Ten arc magnets sit on the rotor core of a small servo motor; you design the sheet that the core is stacked from. The stack is 25 mm long.

Each magnet has an inner radius of 12.5 mm, spans 30° and is 2.3 mm thick. They are glued on and then wrapped in tape, and must stay evenly spaced while the glue sets. The shaft is 15 mm with a groove 3 mm wide and 1 mm deep along the stack. The sheets are slid on from one end and bonded.

Peak torque is 2.23 N m in both directions, at up to 3,000 rpm, and the rotor may reach 100 °C. The core also has to carry the magnets' flux from pole to pole. We make 3,000 rotors a year.

The sheet has to set the magnets apart, pass their flux and drive the shaft. I punch it from 0.5 mm M400-50A in a progressive die; fifty make the 25 mm, and the die puts every feature in at no extra work.

The outside is 25, to match the magnets. Ten of them leave gaps of 6°, 1.3 mm at that radius. A rib 1.2 wide and 0.6 high stands in each gap and spaces the magnets while the glue sets. It is low, so it shorts little flux between neighbours.

The bore is 15.03, which slides over the shaft, and leaves about 5 mm of iron for the flux.

A tab 2.9 wide reaches 0.9 mm into the shaft's groove. At peak it takes 2.23 / 0.007 = 320 N. Over 25 mm of stack and 0.75 mm of flank that is about 17 MPa, so the drive doesn't depend on the bond, which only fills the play.

CAD program (build123d, mm):

```python
"""Rotor lamination."""

from build123d import *

SLIP = 0.03
SEAM = 0.1  # the tab's gap to the floor of the shaft's groove, and its whole play across the groove's width
SHEET = 0.5
POLES = 10
CORE_D = 25
RIB_H, POLE_RIB_W, TAB_W, TAB_H = 0.6, 1.2, 3, 1
ROTOR_SEAT_D = 15


def rotor_section():
    """Ribs set the magnets apart; a tab drives the shaft."""
    with BuildSketch() as section:
        Circle(CORE_D / 2)
        with PolarLocations(CORE_D / 2, POLES, 180 / POLES):
            Rectangle(2 * RIB_H, POLE_RIB_W)
        Circle((ROTOR_SEAT_D + SLIP) / 2, mode=Mode.SUBTRACT)
        with Locations((ROTOR_SEAT_D / 2 + SEAM, 0)):
            Rectangle(2 * TAB_H, TAB_W - SEAM)
    return section.sketch


with BuildPart() as sheet:
    extrude(rotor_section(), SHEET)

result = sheet.part
```
